A jaw crusher's shaft turns at 275 rpm in two split housings, outdoors in rock dust. This part is the upper half of the right one. Sizes in mm run from the bearing's centre, outboard positive.

- Bearing: 360 diameter, 120 wide. A hose from the rear, M10 x 1, feeds its middle groove.
- Lower half: split at axis height. Four M24 studs at ±45 along and ±285 across stand 160 proud; washer and two nuts take 47. Two 16 mm dowels at 0, ±285 stand 20 proud.
- Bearing cover: seats at +100; six M16 screws on a 420 circle, the first 30° above the joint.
- Shaft collars: 238 diameter at −113 to −96, −86 to −80 and −70 to −64, with 205 between. Keep dust out without rubbing; the shaft drifts 0.5.
- Each bite presses 250 kN into the lower half.
- Inboard limit: −115.
- Removable by hoist.
- 60 a year.

The bite goes into the lower half, so this cap only has to hold the bearing round, seal it and come off again. I sand-cast it in steel, mill the joint and bore it together with its lower half, so the seat runs true across the split.

The ring is 80 mm thick, which leaves 22 between the bore and the M16 cover holes. The stud holes leave 1 mm all round, so the dowels do the locating. Ears 87 mm high leave enough stud for both nuts.

Two tongues, 6 mm wide and bored 207, stand between the shaft's collars with 2 mm at each side and 1 mm at the tip. Drift can't close that.

The ring alone weighs about π/2 × (2.6² − 1.8²) × 2 × 7.85 = 87 kg, so a lug with a 44 mm hole is cast on top. An M10 x 1 port, 30° rearward of the crown, leads to the bearing's groove.

CAD program (CadQuery, mm):

```python
"""Right cap."""

from math import cos, radians, sin, tan
import cadquery as cq

T32 = 31.75
DRAFT, STOCK, CAST_R, EDGE_R = 1.2, 5, 6, 4
PITCH = {8: 1.25, 12: 1.75, 16: 2, 20: 2.5, 24: 3, 42: 4.5}
CLEAR = {8: 9, 12: 13.5, 16: 17.5, 20: 22, 24: 26, 42: 48}
TAPPED = {8: 14, 12: 22, 16: 30}  # depth of thread under a screw
CAP_STUD_D = 24
COVER_SCREW_D = 16
WALL_IN, RIB_W = 340, 139.7
WALL_OUT = WALL_IN + T32
RIB_OUT = WALL_OUT + RIB_W
HOUSING_R, HOUSING_IN, HOUSING_OUT = 260, 325, 525
HOUSING_X, HOUSING_HALF = (HOUSING_IN + HOUSING_OUT) / 2, (HOUSING_OUT - HOUSING_IN) / 2
EAR_Y, EAR_H, EAR_SPOT_D = 315, 87, 48
CAP_STUD_X = 45
CAP_STUD_Y = 285
CAP_LUG_D, CAP_LUG_HOLE, CAP_LUG_T, CAP_LUG_Z = 84, 44, 30, 302
LIP_W, LIP_D, GREASE_ROOM_D = 28, 207, 325  # inner wall of the housing
DOWEL_D = 16
DOWEL_ROOM = 20.5
MAIN_BRG_D = 360
MAIN_BRG_W = 120
MAIN_BRG_IN = HOUSING_X - MAIN_BRG_W / 2
SHOULDER_PLAY = 0.3
HOUSING_BORES = (MAIN_BRG_D, HOUSING_OUT - MAIN_BRG_IN + SHOULDER_PLAY), (GREASE_ROOM_D, 2 * HOUSING_HALF - LIP_W), (LIP_D, 2 * HOUSING_HALF)
MAIN_COVER_PCD = 420
MAIN_COVER_SCREWS = 6
SEAL_GAP = 1
TONGUE_W = 6
TONGUE_STEP = 16
COLLAR_D = 238
LIP_TONGUES = [HOUSING_IN + LIP_W - TONGUE_W - k * TONGUE_STEP for k in (1, 0)]  # the inner faces of the housing's two tongues
LIP_GROOVES = [(COLLAR_D + 2 * SEAL_GAP, x - HOUSING_X, TONGUE_STEP - TONGUE_W) for x in LIP_TONGUES]
PORT_D = 10
PORT_PITCH = 1
PORT_DEPTH = 12
DUCT_D = 6
CAP_PORT_ANGLE = 30
SPOT = 2
PORT_SPOT_D = 24


def polar(length, angle, start=(0, 0)):
    return start[0] + length * cos(radians(angle)), start[1] + length * sin(radians(angle))


def slope(run, angle):
    return run * tan(radians(angle))


SIDES = (1, -1)
CAP_STUDS = [(a * CAP_STUD_X, b * CAP_STUD_Y) for a in SIDES for b in SIDES]
CAP_DOWELS = [(0, s * CAP_STUD_Y) for s in SIDES]
MAIN_COVER_HOLES = [polar(MAIN_COVER_PCD / 2, (k + 0.5) * 360 / MAIN_COVER_SCREWS) for k in range(MAIN_COVER_SCREWS)]


def outward(x):
    """A workplane across the shaft's line, x from the middle of the housing, facing away from the crusher's middle."""
    return cq.Workplane("YZ", origin=(x, 0, 0))


def drill(part, places, d, depth):
    return part.cut(places.circle(d / 2).extrude(-depth))


def tap(part, places, d, depth=None, pitch=None):
    depth, pitch = depth or TAPPED[d], pitch or PITCH[d]
    part = drill(part, places, d, depth)
    return drill(part, places, round(d - pitch, 1), depth + 3 * pitch)


def spot_face(part, places, d):
    return part.cut(places.circle(d / 2).extrude(3 * SPOT))


def housing_ring():
    """Half a ring, still solid, with draft from the joint on its inner side and stock on the joint."""
    lean = slope(EAR_Y + STOCK, DRAFT)
    sides = (
        cq.Workplane("XZ")
        .polyline([(-HOUSING_HALF, -STOCK), (HOUSING_HALF, -STOCK), (HOUSING_HALF, EAR_Y), (-HOUSING_HALF + lean, EAR_Y)])
        .close()
        .extrude(2 * EAR_Y, both=True)
    )
    return (
        cq.Workplane("XY")
        .cylinder(4 * HOUSING_HALF, HOUSING_R)
        .rotate((0, 0, 0), (0, 1, 0), 90)
        .intersect(sides)
        .faces("<X").edges(">Z").fillet(CAST_R)
    )


def lifting_lug(d, hole, thickness, shank, edge):
    """A cast eye about x with rounded edges; its shank points down."""
    return (
        cq.Workplane("YZ", origin=(-thickness / 2, 0, CAP_LUG_Z))
        .moveTo(d / 2, 0)
        .threePointArc((0, d / 2), (-d / 2, 0))
        .lineTo(-d / 2, -shank)
        .lineTo(d / 2, -shank)
        .close()
        .moveTo(0, 0)
        .circle(hole / 2)
        .extrude(thickness)
        .faces("<X or >X").edges("not <Z").fillet(edge)
    )


def cap_casting():
    ears = (
        cq.Workplane("XY", origin=((WALL_IN + RIB_OUT) / 2 - HOUSING_X, 0, -STOCK))
        .rect(RIB_OUT - WALL_IN, 2 * EAR_Y)
        .extrude(STOCK + EAR_H + SPOT, taper=DRAFT)
        .edges("not <Z").fillet(EDGE_R)
    )
    # the ears blend into the ring
    ear_roots = cq.selectors.BoxSelector(
        (-90, -HOUSING_R - 3, -STOCK - 1), (90, HOUSING_R + 3, EAR_H + SPOT + 1), boundingbox=True
    )
    body = housing_ring().union(ears).edges(ear_roots).fillet(CAST_R)

    lug = lifting_lug(CAP_LUG_D, CAP_LUG_HOLE, CAP_LUG_T, CAP_LUG_D, 8)
    lug_root = cq.selectors.BoxSelector(
        (-CAP_LUG_T, -CAP_LUG_D, HOUSING_R - 10), (CAP_LUG_T, CAP_LUG_D, HOUSING_R + 5), boundingbox=True
    )
    return body.union(lug).edges(lug_root).fillet(CAST_R)


def bore_housing(part):
    """The cap is milled at the joint, then bored"""
    part = part.cut(cq.Workplane("XY").rect(4 * EAR_Y, 4 * EAR_Y).extrude(-2 * STOCK))
    for d, depth in HOUSING_BORES:
        part = drill(part, outward(HOUSING_HALF), d, depth)
    for d, x, width in LIP_GROOVES:  # they leave the two tongues of the inner labyrinth
        part = drill(part, outward(x), d, width)
    return tap(part, outward(HOUSING_HALF).pushPoints([at for at in MAIN_COVER_HOLES if at[1] > 0]), COVER_SCREW_D)


def make_right_cap():
    part = bore_housing(cap_casting())

    studs = cq.Workplane("XY", origin=(0, 0, EAR_H)).pushPoints(CAP_STUDS)
    part = spot_face(part, studs, EAR_SPOT_D)
    part = drill(part, studs, CLEAR[CAP_STUD_D], EAR_H)
    part = part.cut(cq.Workplane("XY").pushPoints(CAP_DOWELS).circle(DOWEL_D / 2).extrude(DOWEL_ROOM))

    port_at = (0, *polar(HOUSING_R - SPOT, 90 - CAP_PORT_ANGLE))
    port = cq.Workplane(cq.Plane(origin=port_at, xDir=(1, 0, 0), normal=port_at))
    part = spot_face(part, port, PORT_SPOT_D)
    part = tap(part, port, PORT_D, PORT_DEPTH, PORT_PITCH)
    return drill(part, port, DUCT_D, HOUSING_R - MAIN_BRG_D / 2)


result = make_right_cap()
```
